Joins an underwater motor's rotor to its propeller: 2,400 rpm, 2 N m peak, 135 N of thrust either way. Half of it runs in oil, half in silty sea water. Positions from the rear end:
- Radial bearing, bore 8: 0.5 to 5.5.
- Thrust bearing, bore 8: 39.5 to 44.5; the shaft presses on its front face.
- Rotor hub, bore 10: 44.5 to 54, with a 3 mm cross pin at 50.75.
- Two disc springs, bore 10.2: 54 to 55.5, and a second thrust bearing, bore 10: 55.5 to 61. The springs always press the rotor hub back with 235 N, which outweighs the thrust astern.
- Radial bearing, bore 10: 63 to 69.
- Two rubber lip seals for a 10 mm shaft: 69 to 76 and 78 to 85.
- Propeller, bore 10: from 92, with a 2 mm cross pin at 94. Its 4 mm web, bore 6.1, is clamped from 123 on by a washer and an M6 lock nut, 8.6 high together.
- A knock of 100 N sideways on the blades, at 111.
- 400 needed per year.

The sea decides on 316. It is turned from bar, then ground to 9.99 and 7.99 for the bearings.

The knock sets the diameter. It bends the shaft with 3.4 N m at the rotor's pin hole, which gives 71 MPa at 10 mm. At 8 mm it would be 186 MPa, close to the yield of 316. The 8 mm journal lies further back, where the moment is 3.0 N m: 69 MPa in its 7.6 relief.

The step from 8 to 10 at 44.5 is the thrust shoulder, and the relief beside it lets the washer sit flat. It takes the thrust ahead; astern, the 3 mm pin hands the thrust to the rotor hub. 316 is soft under a lip with silt, so the wear of the seals' track is to be tested.

At the front the body tapers to 9.2 over 1.5 mm, which leads the propeller on, and ends in the shoulder that its web is clamped against. Shoulder and nut thus take the thrust, and the 2 mm pin carries torque only. The M6 thread runs on to 138.

CAD program (CadQuery, mm):

```python
"""Shaft. The rear shoulder bears on the ahead thrust bearing. The seals slide on over a fitting sleeve, which covers thread, front shoulder and pin hole."""

import cadquery as cq

LEAD = 0.5  # lead-ins
THREAD_LEAD = 0.7
COLLAR_L = 16.5
SHELL_L = 72.5
SPIGOT_L = 14
BEARING_SEAT = 2
THRUST_SEAT = 41
JOURNAL_BORE = 8
AHEAD_BEARING = (JOURNAL_BORE, 16, 5)
DISC_T = 3
BELL_HUB_L = 6.5
SHAFT_D, SHAFT_L, SHAFT_THREAD, SHAFT_PROUD, SHOULDER_D, SHAFT_TAPER_L = 9.99, 138, 6, 0.5, 9.2, 1.5
JOURNAL_D, JOURNAL_RELIEF_D, JOURNAL_RELIEF = 7.99, 7.6, 0.8
ROTOR_PIN_D = 3
DRIVE_PIN_D = 2
CONE_L = 17.5
HUB_L = 35
HUB_GAP = 1
PIN_SLOT_DEPTH = 4
WEB_T = 4
COLLAR_AT = -12.5
SEAM = COLLAR_AT - SHELL_L
SUPPORT_AT = SEAM + SPIGOT_L
REAR_BEARING_AT = SUPPORT_AT + BEARING_SEAT
INNER_THRUST_AT = SUPPORT_AT + THRUST_SEAT
BELL_AT = INNER_THRUST_AT + AHEAD_BEARING[2]
SHAFT_AT = REAR_BEARING_AT - SHAFT_PROUD
CONE_AT = COLLAR_AT + COLLAR_L
PROP_AT = CONE_AT + CONE_L + HUB_GAP
ROTOR_PIN_AT = BELL_AT + DISC_T + BELL_HUB_L / 2
DRIVE_PIN_AT = PROP_AT + PIN_SLOT_DEPTH / 2
SHOULDER_AT = PROP_AT + HUB_L - WEB_T


journal, step, neck = BELL_AT - SHAFT_AT, SHOULDER_AT - SHAFT_AT, SHAFT_THREAD - 1.4
shaft = (
    cq.Workplane("XZ")
    .polyline([
        (0, 0),
        (JOURNAL_D / 2 - LEAD, 0),
        (JOURNAL_D / 2, LEAD),
        (JOURNAL_D / 2, journal - JOURNAL_RELIEF),
        (JOURNAL_RELIEF_D / 2, journal - JOURNAL_RELIEF),
        (JOURNAL_RELIEF_D / 2, journal),
        (SHAFT_D / 2, journal),
        (SHAFT_D / 2, step - SHAFT_TAPER_L),
        (SHOULDER_D / 2, step),
        (neck / 2, step),
        (neck / 2, step + 2),
        (SHAFT_THREAD / 2, step + 2),
        (SHAFT_THREAD / 2, SHAFT_L - THREAD_LEAD),
        (SHAFT_THREAD / 2 - THREAD_LEAD, SHAFT_L),
        (0, SHAFT_L),
    ])
    .close()
    .revolve(360, (0, 0), (0, 1))
)
for station, d in ((ROTOR_PIN_AT, ROTOR_PIN_D), (DRIVE_PIN_AT, DRIVE_PIN_D)):
    shaft = shaft.cut(
        cq.Workplane("YZ", origin=(0, 0, station - SHAFT_AT)).circle(d / 2).extrude(SHAFT_D, both=True)
    )

result = shaft
```
